- Brings light from a lamp in a toy's hand to the muzzle of its blaster, round a right angle.
- Datum: 0.5 above the mouth of the hand's socket; y up the grip, x backward along the barrel.
- Lamp: 3 mm LED pointing up the grip, its top at y −11.1. The grip's peg ends at y −10 and must not be overshot.
- Straight bore in the grip, 4.1 across, from y −10 to 3.
- Barrel axis at y 26.5. Notched ribs, also 4.1 across, support the piece at x −20 and −41.7.
- A translucent muzzle cap closes the barrel; the inside of its end is at x −55.8.
- It is laid in one half of the blaster before the other closes, and must stay put without fixing.
- No load, indoor use; 100,000 a year.

The light has to turn 90° without leaking, so the bend is the real choice. Clear polystyrene has an index of 1.59 and keeps light that meets its wall at more than 39° from the normal. In a round rod of radius 2 bent at radius R, the worst ray along the axis meets the outer wall at asin((R − 2)/(R + 2)). Below about R = 9 it escapes. The grip bore and the first rib leave room for about 19. I take 12, which gives asin(10/14) = 46°.

The rod is 4 across, to drop into the 4.1 bores and cover the whole 3 mm lamp. It starts flush with the peg's end, 1.1 mm above the lamp. It stops at x −53, 2.8 mm short of the cap, so the spot of light spreads before it reaches the end.

The bend itself locks the rod in bore and ribs. Moulded in one piece, it has no joint to lose light at.

The model, in CadQuery:

```python
"""Light guide. . It takes the light of the fist's LED round to the muzzle."""

import cadquery as cq

SOCKET_DEPTH = 10
BARREL_Y = 26.5
MUZZLE_X = (-57, -43.4)
GUIDE_D, GUIDE_BEND = 4, 12

path = (
    cq.Workplane("XY")
    .moveTo(0, -SOCKET_DEPTH)
    .lineTo(0, BARREL_Y - GUIDE_BEND)
    .tangentArcPoint((-GUIDE_BEND, BARREL_Y), relative=False)
    .lineTo(MUZZLE_X[0] + 4, BARREL_Y)
)

guide = (
    cq.Workplane("ZX", origin=(0, -SOCKET_DEPTH, 0))
    .circle(GUIDE_D / 2)
    .sweep(path)
)

result = guide
```
